A glass-fibre rod pushes the moving contact of a vacuum interrupter, and we need the fitting that joins them. Measured from the end face of the contact's stem, an M10 stud stands out 30. On it come a flexible copper link, 8 thick, and a conical washer, 23 across and 2.5 thick; your part must clamp both hard, as the link carries 630 A. The rod is 24 across, with a blind bore of 16, 40.5 deep. Closed, it presses with 1620 N; on opening, a stuck contact could see a steady pull of 955 N, with a jerk on top. The contact moves 9 mm and meets at 0.7 m/s. A spanner can only come along the rod, from its far end. The chamber is dry, and closed in service. Make 3600 a year.

The clamping force must stay in steel: glass fibre and resin creep, and a loose link would overheat. So the fitting is itself the nut. It is turned from C45 hexagon bar and zinc plated.

The hexagon is 27 across flats and 8 high. It covers the 23 washer, and is wider than the 24 rod, so a tube spanner slides over the rod and grips it. Link and washer leave 19.5 of the stud; the M10 thread is 23 deep, so the stud can't bottom before the link is tight.

Behind the hexagon a spigot of 15.9 × 40 is bonded into the rod's bore. The thread runs on into it, which keeps the part short and still leaves 3 of steel round the M10.

When closing, the rod's end pushes on the hexagon's shoulder, so the glue is spared. When opening, it carries the pull: 955 N over π × 15.9 × 39 mm is 0.5 MPa, little for epoxy, which leaves a reserve for the jerk.

The part in build123d (millimetres):

```python
"""Rod nut. The push rod's bonded end fitting. By its hexagon it clamps the flexible link on the interrupter's stud, so no resin carries the preload.
z = 0 is the hexagon's face on the washer, 10.5 from the end face of the contact's stem; z runs toward the rod."""

from math import cos, radians, sin, tan
from build123d import *

THREADS = {4: (0.7, 3.3), 5: (0.8, 4.2), 6: (1, 5), 8: (1.25, 6.8), 10: (1.5, 8.5), 12: (1.75, 10.2), 16: (2, 14)}  # pitch, tap drill
SLIDING = 0.1
LEAD_IN = 1
EDGE_BREAK = 0.5
DRILL_ANGLE = 118
ROD_NUT = 27
ROD_NUT_HIGH = 8
ROD_SPIGOT = 16
ROD_SPIGOT_LONG = 40
ROD_NUT_THREAD = 23


def hexagon(flats):
    with BuildSketch() as sketch:
        RegularPolygon(flats / 2, 6, major_radius=False)
    return sketch.sketch


def outline(*corners):
    """A polygon; a corner (u, v, radius) is rounded."""
    points, path = [Vector(*c[:2]) for c in corners], []
    for k, corner in enumerate(corners):
        here = points[k]
        if len(corner) == 2:
            path.append((here, None, here))
            continue
        a, b = (points[k - 1] - here).normalized(), (points[(k + 1) % len(points)] - here).normalized()
        half = radians(a.get_angle(b)) / 2
        run = corner[2] / tan(half)
        path.append((here + a * run, here + (a + b).normalized() * (corner[2] / sin(half) - corner[2]), here + b * run))
    with BuildSketch() as sketch:
        with BuildLine():
            for k, (start, middle, end) in enumerate(path):
                if (start - path[k - 1][2]).length > 1e-6:
                    Line(path[k - 1][2], start)
                if middle is not None:
                    ThreePointArc(start, middle, end)
        make_face()
    return sketch.sketch


def pad(sketch, axis, start, end, mode=Mode.ADD):
    """Extrudes a sketch along an axis. Its u and v are y, z along x; x, z along y; x, y along z."""
    low = min(start, end)
    plane = {"x": Plane.YZ.offset(low), "y": Plane.XZ.offset(-low), "z": Plane.XY.offset(low)}[axis]
    extrude(plane * sketch, abs(end - start), dir=[float(axis == a) for a in "xyz"], mode=mode)


def turn(*profile, at=Location(), mode=Mode.ADD):
    """Revolves a profile of (radius, height) about the z axis of a place."""
    revolve(at * (Plane.XZ * outline(*profile)), Axis.Z.located(at), mode=mode)


def steps(start, *lands, bore=0, at=Location(), mode=Mode.ADD):
    """A stepped round piece along z; each land is (diameter, where it ends)."""
    profile = [(bore / 2, start)]
    for d, end in lands:
        profile += [(d / 2, profile[-1][1]), (d / 2, end)]
    turn(*profile, (bore / 2, profile[-1][1]), at=at, mode=mode)


def shaft(start, *lands, bore=0):
    """A stepped piece as it is turned, with a lead-in at each end and the edges of its shoulders broken."""
    profile = [(bore / 2, start), (lands[0][0] / 2 - LEAD_IN, start), (lands[0][0] / 2, start + LEAD_IN)]
    for (d, z), (next_d, _) in zip(lands, lands[1:]):
        low, high, way = min(d, next_d) / 2, max(d, next_d) / 2, 1 if next_d > d else -1
        edge = [(high - EDGE_BREAK, z), (high, z + way * EDGE_BREAK)] if high - low > 2 * EDGE_BREAK else [(high, z)]
        profile += [(low, z), *edge][::way]
    d, end = lands[-1]
    turn(*profile, (d / 2, end - LEAD_IN), (d / 2 - LEAD_IN, end), (bore / 2, end))


def drill_point(d):
    return d / 2 / tan(radians(DRILL_ANGLE / 2))


def blind_hole(at, d, deep):
    turn((0, 0), (d / 2, 0), (d / 2, -deep), (0, -deep - drill_point(d)), at=at, mode=Mode.SUBTRACT)


def tapped(at, d, deep):
    """A blind thread under a place, drilled three pitches deeper."""
    pitch, core = THREADS[d]
    blind_hole(at, core, deep + 3 * pitch)
    steps(-deep, (d, 0), at=at, mode=Mode.SUBTRACT)


def down(x, y, z):
    return Pos(x, y, z) * Rot(180, 0, 0)


with BuildPart() as nut:
    shaft(0, (ROD_NUT / cos(radians(30)) + 2, ROD_NUT_HIGH), (ROD_SPIGOT - SLIDING, ROD_NUT_HIGH + ROD_SPIGOT_LONG))
    pad(hexagon(ROD_NUT), "z", 0, ROD_NUT_HIGH + ROD_SPIGOT_LONG, Mode.INTERSECT)
    tapped(down(0, 0, 0), 10, ROD_NUT_THREAD)

result = nut.part
```
